The tilting head of a robot wrist sits between two fork cheeks. A reducer carries one side. This part carries the other, and a small drive shaft runs through it. 300 a year.

Datum: the seat in the head; z outward along the tilt axis, mm.
- Head: bore 60, from z 0 to 10; four M4 threads, 10.5 deep, on a 49 circle.
- Cheek: from z 12 to 32, with a 78 bore. The part goes in and out through it, once the head is in place.
- Cheek bearing: 60 × 78 × 10, starting at z 12. It must come out with the part.
- Drive shaft: 8 mm, with a 12 mm collar from z 9 to 20 and a 608 bearing (8 × 22 × 7) against each end of it. A 12 × 22 × 7 seal runs on the collar and keeps gear grease inside.
- Radial load: 1.5 kN in an overrun.

Two bearing seats, one inside the other, must share an axis. C45, turned with journal and bore in one chucking and then ground, gives that.

- **Pilot:** 59.96 across, it fills the head's bore and takes the side load.
- **Collar:** 64 across, from z 10.5 to 12, it sits in the gap between head and cheek and stops the bearing.
- **Journal:** 60.01, so that the bearing is a press fit and leaves with the part. A circlip groove behind it holds it.
- **Bore:** 22, from z 2 outward, for both 608s with the seal between them, closed by an inner circlip. An 18 mm hole lets the shaft through.

Four M4 screws lie inside the journal, heads sunk, so they can be reached with the bearing on. At 1.5 kN, 17 mm from the seat, the worst screw gains only about 300 N.

Two M5 threads in the end face take a puller.

The model, in FreeCAD:

```python
"""Trunnion."""

import math
import FreeCAD as App
import Part
from FreeCAD import Vector

LEAD_IN = 0.5  # chamfer of bores and spigots
PLAY = 0.04  # a pilot is this much under its bore
PITCH = {3: 0.5, 4: 0.7, 5: 0.8, 6: 1, 8: 1.25, 10: 1.5, 12: 1.75, 16: 2}
CLEAR = {3: 3.4, 4: 4.5, 5: 5.5, 6: 6.6, 8: 9, 10: 11, 16: 18}
SINK = {3: 6.5, 4: 8, 5: 10, 6: 11, 8: 15, 10: 18, 16: 33}
FORK_GAP = 42
BARREL_SIDE = 40
TRUNNION_SEAT = 30
TRUNNION_D = 60
TRUNNION_PCD = 49


def polar(r, angle):
    return r * math.cos(math.radians(angle)), r * math.sin(math.radians(angle))


def ring(pcd, count, start=0):
    return [polar(pcd / 2, start + k * 360 / count) for k in range(count)]


def turned(corners):
    """Revolves (radius, height) corners about the Z axis."""
    points = [Vector(r, 0, z) for r, z in corners]
    face = Part.Face(Part.makePolygon(points + points[:1]))
    return face.revolve(Vector(0, 0, 0), Vector(0, 0, 1), 360)


def bore(top, rounds):
    """rounds: (diameter, depth from the top), each smaller and deeper than the last"""
    corners, mouth = [(0, top)], 0
    for d, depth in rounds:
        corners += [(d / 2 + LEAD_IN, top - mouth), (d / 2, top - mouth - LEAD_IN), (d / 2, top - depth)]
        mouth = depth
    return turned(corners + [(0, top - mouth)])


def tapped(top, spots, size, depth):
    d = round(size - PITCH[size] + 0.01, 1)
    drill_depth = depth + 3 * PITCH[size]
    tool = turned([(0, -drill_depth - 0.3 * d), (d / 2, -drill_depth), (d / 2, -depth),
                   (size / 2, -depth), (size / 2, 1), (0, 1)])
    return [tool.translated(Vector(x, y, top)) for x, y in spots]


def passing(top, spots, size, depth, sink):
    """Clearance holes from the face that the heads bear on, counterbored so high above it."""
    d = CLEAR[size]
    tool = turned([(0, -depth - 0.3 * d), (d / 2, -depth), (d / 2, 0),
                   (SINK[size] / 2, 0), (SINK[size] / 2, sink), (0, sink)])
    return [tool.translated(Vector(x, y, top)) for x, y in spots]


CHEEK_BEARING, SHAFT_BEARING = (60, 78, 10), (8, 22, 7)  # 61812 and 608: bore, outside, width


def rounds_outline(*rounds):
    """(diameter, from, to) end to end, as corners with a lead-in on each outside edge."""
    corners = []
    for k, (d, a, b) in enumerate(rounds):
        r, before, after = d / 2, rounds[k - 1][0] if k else 0, rounds[k + 1][0] if k + 1 < len(rounds) else 0
        corners += [(r - LEAD_IN, a), (r, a + LEAD_IN)] if d > before else [(r, a)]
        corners += [(r, b - LEAD_IN), (r - LEAD_IN, b)] if d > after else [(r, b)]
    return corners


def shaft(rounds):
    return turned([(0, rounds[0][1]), *rounds_outline(*rounds), (0, rounds[-1][2])])


TRUNNION_PILOT, TRUNNION_LENGTH, JOURNAL = BARREL_SIDE - TRUNNION_SEAT + 0.5, 30, FORK_GAP - TRUNNION_SEAT
JOURNAL_D = CHEEK_BEARING[0] + 0.01
SHAFT_BEARINGS = (2, 20)  # where each begins in the trunnion
TRUNNION_ROUNDS = [(TRUNNION_D - PLAY, 0, TRUNNION_PILOT), (64, TRUNNION_PILOT, JOURNAL), (JOURNAL_D, JOURNAL, TRUNNION_LENGTH)]
TRUNNION_BORE = bore(TRUNNION_LENGTH, [(SHAFT_BEARING[1], TRUNNION_LENGTH - SHAFT_BEARINGS[0]), (18, TRUNNION_LENGTH + 1)])
TRUNNION_BOLTS = passing(TRUNNION_LENGTH - 4, ring(TRUNNION_PCD, 4, 45), 4, TRUNNION_LENGTH - 3, sink=5)  # inside the bearing, which goes in and out with the trunnion
PULLER_THREADS = tapped(TRUNNION_LENGTH, ring(40, 2), 5, 10)
OUTER_GROOVE = (57, JOURNAL + CHEEK_BEARING[2], 2.15)  # DIN 471, 60: diameter, from, width
INNER_GROOVE = (23, SHAFT_BEARINGS[1] + SHAFT_BEARING[2], 1.1)  # DIN 472, 22

trunnion = shaft(TRUNNION_ROUNDS)
for tool in [TRUNNION_BORE, *TRUNNION_BOLTS, *PULLER_THREADS]:
    trunnion = trunnion.cut(tool)
d, z, wide = OUTER_GROOVE
trunnion = trunnion.cut(turned([(d / 2, z), (d, z), (d, z + wide), (d / 2, z + wide)]))
d, z, wide = INNER_GROOVE
trunnion = trunnion.cut(Part.makeCylinder(d / 2, wide, Vector(0, 0, z)))

result = trunnion
Part.show(result)
```
